We need the shaft for a 750 W motor, 30,000 a year. Stations run from the mounting face, positive into the motor.

The customer's hub takes a 22 mm end from -50 to 0, with a key 6 × 6 × 40 set 3.5 mm deep; the shoulder lies at 0. Two bearings with a 25 mm bore sit at 12 to 27 and 168 to 183. Their inner rings are 33.6 outside and must stop against shoulders that a puller can get behind. Rubber lip seals run on 25 mm at 3 to 10 and 187 to 194.

The rotor core, bore 31.95, is pressed on from 58 to 138. A plastic fan has a hub from 204 to 224, with a 20 mm bore and a flat 8.5 mm from the centre. It must not creep off.

A belt pulls with 600 N at -25. The torque is 7.8 N m, in either direction.

Bending is worst at the front bearing: 600 N × 44.5 mm is 26.7 N m, or 17 MPa in 25 mm. That is low for C45, which also hardens well where the seals run.

The diameters step 22, 25, 32, 25 and 20 mm, so the hub, both bearings and the fan each slide on from their own end up to a shoulder. The 32 mm section gives the core 0.05 mm of press fit over a knurl. It also stays below the bearings' 33.6 mm rings, so a puller can grip them. The journals are 25.01 mm for a light press.

The keyway is 5.97 wide, which holds the key tight, and 40.2 long. A flat drives the fan, and a groove for a 1.2 mm circlip at 224.2 keeps it on.

The shaft is turned and knurled from bar and milled. It is then hardened from one seal's track to the other, and the journals and shaft end are ground.

The model, in FreeCAD:

```python
"""Shaft. Along Z, from the shoulder of the shaft end."""

import FreeCAD as App
import Part
from FreeCAD import Vector

FRONT_BEARING_AT, REAR_BEARING_AT, FAN_AT = 12, 168, 204
JOURNAL_D = 25
BEARING_W = 15
JOURNAL_FIT = JOURNAL_D + 0.01
END_D, END_L, KEY_W, KEY_L, KEYWAY_DEPTH = 22, 50, 6, 40, 3.5
KEYWAY_W, KEYWAY_L = KEY_W - 0.03, KEY_L + 0.2  # P9
CORE_SEAT_D, FAN_SEAT_D, FAN_FLAT, FAN_HUB_L = 32, 20, 8.5, 20
GROOVE_AT, GROOVE_D, GROOVE_W = FAN_AT + FAN_HUB_L + 0.2, 19, 1.3  # circlip DIN 471 20 x 1.2
SHAFT_END = FAN_AT + FAN_HUB_L + 5

steps = [
    (END_D, -END_L, 0),
    (JOURNAL_FIT, 0, FRONT_BEARING_AT + BEARING_W),
    (CORE_SEAT_D, FRONT_BEARING_AT + BEARING_W, REAR_BEARING_AT),
    (JOURNAL_FIT, REAR_BEARING_AT, FAN_AT),
    (FAN_SEAT_D, FAN_AT, SHAFT_END),
]
cylinders = [Part.makeCylinder(d / 2, end - start, Vector(0, 0, start)) for d, start, end in steps]
shaft = cylinders[0].multiFuse(cylinders[1:]).removeSplitter()

chamfered = [(round(d), start) for d, start, _ in steps[:3]] + [(round(d), end) for d, _, end in steps[2:]]
edges = [
    e
    for e in shaft.Edges
    if isinstance(e.Curve, Part.Circle)
    and (round(2 * e.Curve.Radius), round(e.Curve.Center.z)) in chamfered
]
shaft = shaft.makeChamfer(0.6, edges)

groove = Part.makeCylinder(FAN_SEAT_D, GROOVE_W, Vector(0, 0, GROOVE_AT)).cut(
    Part.makeCylinder(GROOVE_D / 2, GROOVE_W, Vector(0, 0, GROOVE_AT))
)

x = END_D / 2 - KEYWAY_DEPTH
r = KEYWAY_W / 2
bottom, top = -END_L / 2 - KEYWAY_L / 2, -END_L / 2 + KEYWAY_L / 2
a, b = Vector(x, -r, bottom + r), Vector(x, r, bottom + r)
c, d = Vector(x, r, top - r), Vector(x, -r, top - r)
outline = Part.Wire([
    Part.Arc(a, Vector(x, 0, bottom), b).toShape(),
    Part.LineSegment(b, c).toShape(),
    Part.Arc(c, Vector(x, 0, top), d).toShape(),
    Part.LineSegment(d, a).toShape(),
])
keyway = Part.Face(outline).extrude(Vector(KEY_W, 0, 0))

flat = Part.makeBox(
    FAN_SEAT_D, FAN_SEAT_D, SHAFT_END - FAN_AT, Vector(FAN_FLAT, -FAN_SEAT_D / 2, FAN_AT)
)

result = shaft.cut(groove).cut(keyway).cut(flat).removeSplitter()
Part.show(result)
```
